This part is the floor and lower sides of a plug-in power module, 103 mm wide, that slides on a shelf floor and weighs 2.4 kg. Take x from the centre, y from the rear plane and z from the underside: the rear wall occupies y 0 to 1, the front ends at y 224, the upper sides begin flush at z 48.2, and M3 threads wait behind both sides at (y, z) = (7, 16), (24, 42.5), (126, 42.5), (196.5, 42.5) and (215.5, 18.5). A circuit board stands on seven standoffs with 5.4 mm barrels at (x, y) = (-43, 13), (-14, 13), (39, 13), (-42, 118), (44.5, 112), (44.5, 164) and (-4, 191); nothing may project outside, the rooms are dry, and 3,000 are needed a year.

A floor with two sides is a channel, so one blank of 1 mm galvanised steel DX51D, punched on a turret and bent twice, makes it without a dedicated tool. The inside radius is 1 mm.

The sides stop at z 47.6, leaving a 0.6 mm seam under the upper sides. The channel starts at y 1.2, 0.2 clear of the rear wall's inner face.

Nothing may project, so the ten side holes are countersunk 5.6 over 3.4 at 120°. That cone is 1.1 / tan 60° = 0.64 mm deep and fits the sheet; a 90° cone would need 1.1 mm.

Seven plain 5.4 mm holes take the standoffs, which are clinched in. The outermost hole edge is at x 47.2, and the floor is flat to 49.5, so the bends do not distort the holes.

The model, in CadQuery:

```python
"""Lower shell."""

import cadquery as cq

W, H, L = 103, 85, 224
T, R = 1, 1  # sheet, inside radius of all bends
SIDE_Y = 1.2
LOWER_Z = 47.6
SEAM_SCREWS = [(y, H / 2) for y in (24, 126, 196.5)]  # (y, z)
REAR_SCREWS = [(7, 16), (7, 69)]
FRONT_SCREWS = [(215.5, 18.5), (215.5, 72)]
CASE_CSK = (5.6, 3.4, 120)
STUD_D = 5.4
FLOOR_STUDS = [(-43, 13), (-14, 13), (39, 13), (-42, 118), (44.5, 112), (44.5, 164), (-4, 191)]


def trough(width, z, radius):
    """A block along the case with its two lower long edges rounded."""
    return (
        cq.Workplane("XY", origin=(0, SIDE_Y, z))
        .box(width, L - SIDE_Y, LOWER_Z - z, centered=(True, False, False))
        .edges("|Y and <Z")
        .fillet(radius)
    )


shell = trough(W, 0, R + T).cut(trough(W - 2 * T, T, R))

top, hole, angle = CASE_CSK
for s in (-1, 1):
    # z points out of the side, y points up
    side = cq.Workplane(cq.Plane(origin=(s * W / 2, 0, 0), xDir=(0, s, 0), normal=(s, 0, 0)))
    shell = (
        shell.copyWorkplane(side)
        .pushPoints([(s * y, z) for y, z in [*SEAM_SCREWS, REAR_SCREWS[0], FRONT_SCREWS[0]]])
        .cskHole(hole, top, angle, depth=T)
    )

studs = cq.Workplane("XY").pushPoints(FLOOR_STUDS).circle(STUD_D / 2).extrude(T)
result = shell.cut(studs)
```
